- Pivot for a swinging wheel carrier under a pallet robot. It turns only a few degrees, but all day.
- Datum: the inner face of the inner wall, which must stay flush because a fork slides past it.
- Inner wall: 0 to 5 mm. Outer wall: 157 to 167 mm. Both have 25 mm reamed bores.
- The carrier runs on two lined bushes, bore 25, centred at 16 and 146 mm.
- Load: 5 kN, of which 3.3 kN is on the outer bush.
- A 4 mm keeper plate lies on the outer wall's outside and holds the pin against sliding out; its opening is 19.4 mm.
- The pin goes in and comes out from outside. Floor dust. 2,000 a year.

A pin that enters from outside and ends flush inside cannot have a head at its inner end, so all its axial hold is at the outer end. There a groove, 19 mm in diameter and 4.2 wide, takes the 4 mm keeper, and a 5 mm collar of full diameter stands beyond it.

The body is 24.96 mm, an easy fit in the walls and bushes. The outer bush loads it 16 mm from the middle of the wall: at most 3,300 N × 16 mm = 53 N m, or 35 MPa in bending. Wear matters more than strength, so 42CrMo4 is turned, hardened to 50 HRC and ground where the bushes run; a smooth hard surface spares their lining.

The groove lies outside both walls, where no bending reaches it. Chamfers of 1 mm at the ends lead the pin through two walls and two bushes. Total length is 176 mm.

The part in build123d (millimetres):

```python
"""Rocker pin."""

from build123d import *

HALF_W = 460
SLOT_OUT = 290
HOUSING_T = 3
LEG_OUT = HALF_W - HOUSING_T
ROCKER_PIN = 25
KEEPER_T, KEEPER_GROOVE = 4, 19
LEAD_IN = 0.5
RUNNING = 0.04


def outline(*corners):
    """A polygon; a third number at a corner is its radius."""
    if sum(a[0] * b[1] - b[0] * a[1] for a, b in zip(corners, corners[1:] + corners[:1])) < 0:
        corners = corners[::-1]
    with BuildSketch() as s:
        Polygon(*[c[:2] for c in corners], align=None)
        for x, y, radius in [c for c in corners if len(c) > 2 and c[2] > 0]:
            fillet(s.vertices().sort_by_distance((x, y, 0))[0], radius)
    return s.sketch


def spun(*corners):
    """Revolves a half section, given as (diameter, z), about Z."""
    revolve(Plane.XZ * outline(*[(c[0] / 2, *c[1:]) for c in corners]), Axis.Z)


def stepped(steps, lead_in=LEAD_IN):
    """A shaft from z = 0 upward, as (diameter, length) steps, with a lead-in at each end."""
    corners, z = [], 0
    for d, length in steps:
        corners += [(d, z), (d, z + length)]
        z += length
    first, last = steps[0][0], steps[-1][0]
    spun((0, 0), (first - 2 * lead_in, 0), (first, lead_in), *corners[1:-1], (last, z - lead_in), (last - 2 * lead_in, z), (0, z))


d = ROCKER_PIN - RUNNING
with BuildPart() as p:
    stepped([(d, LEG_OUT - SLOT_OUT - 0.1), (KEEPER_GROOVE, KEEPER_T + 0.2), (d, 5)], 1)

result = p.part
```
